A soft air bellows on the back of a finger needs a closed, airtight end that a stiff cap can hold both ways. On the tube's axis, with x = 0 at the last anchor, the bellows arrives at x = −2.95 mm as the root of a fold, 10 mm outside and 8.8 mm inside. The cap has a collar of 10.2 mm bore from x = −1.75 to 3.25, then a pocket 13 mm across that ends at a wall at x = 5.55; it comes down over the tube from above, so collar and pocket are open below. Pressure reaches 150 kPa at worst and thrusts the end forward with 18.5 N, and vacuum of 80 kPa pulls it back with 9.9 N. The finger bends many times a day in warm, damp air. Five go on each glove, 150,000 a year.

A plug or a welded disc would add a joint that could leak, so the end is moulded in one piece with the bellows, in the same TPU. The mould's core stops short of the tip and leaves a closed wall 1 mm thick.

The tube goes on from the last root as a plain stub, 10 mm across with a 0.6 mm wall, and passes through the collar with 0.1 mm a side. Beyond the collar it widens into a button of 12.4 mm. Under pressure the button's face leans on the wall of the cap, so the soft end wall is backed up and doesn't have to carry the thrust. Under vacuum its rim, 1.1 mm wider than the collar on each side, pulls the cap back.

The button is 1.8 mm thick in a pocket of 2.3 mm, so the cap drops over it without pinching. Its rim is rounded by 0.8 mm, which helps it find the pocket.

The part in CadQuery (millimetres):

```python
"""Bellows end. The brief's x runs along z here, with z = 0 at the last anchor."""

import cadquery as cq

PITCH = 14  # from anchor to anchor
FOLDS = 3  # between two clips
CLIP_WIDTH = 6.5
LAND = 0.5  # two more folds lie in each clip, with a land for its web between them
FOLD_PITCH = (PITCH - LAND) / (FOLDS + 2)
ROOT_D, SKIN = 10, 0.6  # the folds' roots, their wall
BUTTON_D, BUTTON_THICKNESS, BUTTON_WALL = 12.4, 1.8, 1  # the tube's closed tip
CAP_NECK = 1.5
CAP_COLLAR = 5
CAP_POCKET = 2.3

TUBE_CUT = -LAND / 2 - FOLD_PITCH  # the tube is divided in this root behind each anchor
CAP_START = CAP_NECK - CLIP_WIDTH / 2
BUTTON_AT = CAP_START + CAP_COLLAR + CAP_POCKET / 2

start = TUBE_CUT
tip = BUTTON_AT + BUTTON_THICKNESS / 2 - BUTTON_WALL

button = (
    cq.Workplane("XY", origin=(0, 0, BUTTON_AT - BUTTON_THICKNESS / 2))
    .circle(BUTTON_D / 2)
    .extrude(BUTTON_THICKNESS)
    .edges("%CIRCLE")
    .fillet(0.8)
)
room = cq.Workplane("XY", origin=(0, 0, start)).circle(ROOT_D / 2 - SKIN).extrude(tip - start)

# Each digit has one seamless tube, moulded as it sits on a straight finger
tube = (
    cq.Workplane("XY", origin=(0, 0, start))
    .circle(ROOT_D / 2)
    .extrude(BUTTON_AT - start)
    .union(button)
    .cut(room)
)

result = tube
```
